- Job: the fixed axle on which a drone's folding arm turns. It stands in the moulded plastic lower shell for life.
- Datum: the arm's underside, heights upward (mm).
- Lower shell: outer skin at -2.3 or lower; a 6 mm boss round the axle ends at +1.0.
- Arm: its 3.1 bore runs from 7.8 to 9.0. A 0.5 thick washer lies on top.
- Top shell: a boss starts at 10.35, with a 3.1 bore up to 12.65 that steadies the axle.
- Between washer and boss, something must hold the arm down against a spring: 27 N at rest, 38 N while folding. It should bear out to 3 mm radius.
- Hard landing: 74 N sideways at height 8.4.
- Outdoor use; no maintenance.
- 240,000 a year.

The pin has to stay in plastic, carry a sideways knock and give the arm a stop above. Stainless 304 needs no plating outdoors.

The shank is 3 mm. The plastic lets its foot tilt a little, so the top shell's bore takes 74 × 7.4 / 10.2 = 54 N. Bending at the arm's bore is then 54 × 2.8 / 2.65 = 57 MPa.

A 4 mm head, 0.9 high, is moulded into the shell from -1.3 to -0.4, which leaves at least 1.0 mm of skin below it. The spring's 38 N pulls on a ring of 5.5 mm², 7 MPa on the plastic. So small a head forms in one blow from 3 mm wire.

A 6 mm E-clip holds the arm down: it is 0.6 thick and fits the 0.85 mm of space. Its groove, 2.3 across and 0.65 wide, is turned after heading. This is the weakest section, at 54 × 1.75 / 1.19 = 79 MPa in a hard landing.

The pin ends at 12.4, just short of the bore's end, with a 0.4 chamfer to find the top shell.

CAD program (build123d, mm):

```python
"""Hinge pin. Its head is moulded into the lower shell, and its clip takes the spring's thrust; z = 0 is the arm's underside."""

import math
from build123d import *

DRAFT = 1.0
ROOT_HEIGHT = 9.0
PIN_D, PIN_HEAD, PIN_DEPTH, PIN_TOP, PIN_POINT = 3.0, (4.0, 0.9), 1.3, 12.4, 0.4
SHIM = 0.5
CLIP_GROOVE = 2.3
CLIP_D = 6.0
CLIP_THICK = 0.6
GROOVE_WIDTH = 0.65
CLIP_TOP = ROOT_HEIGHT + SHIM + CLIP_THICK


def post(at, start, end, d, draft=DRAFT):
    """A boss or core pin, d across at start and narrowing toward end."""
    plane, length = Plane((at[0], at[1], start), z_dir=(0, 0, end - start)), abs(end - start)
    return Solid.make_cone(d / 2, d / 2 - length * math.tan(math.radians(draft)), length, plane) if draft else Solid.make_cylinder(d / 2, length, plane)


def pin(at, start, end, d):
    return post(at, start, end, d, 0)


def cut(*tools):
    add(list(tools), mode=Mode.SUBTRACT)


with BuildPart() as stud:
    add([pin((0, 0), -PIN_DEPTH, PIN_HEAD[1] - PIN_DEPTH, PIN_HEAD[0]), pin((0, 0), -PIN_DEPTH, PIN_TOP, PIN_D)])
    chamfer([stud.edges().sort_by(Axis.Z)[end] for end in (0, -1)], PIN_POINT)
    cut(pin((0, 0), CLIP_TOP - GROOVE_WIDTH, CLIP_TOP, CLIP_D) - pin((0, 0), 0, PIN_TOP, CLIP_GROOVE))

result = stud.part
```
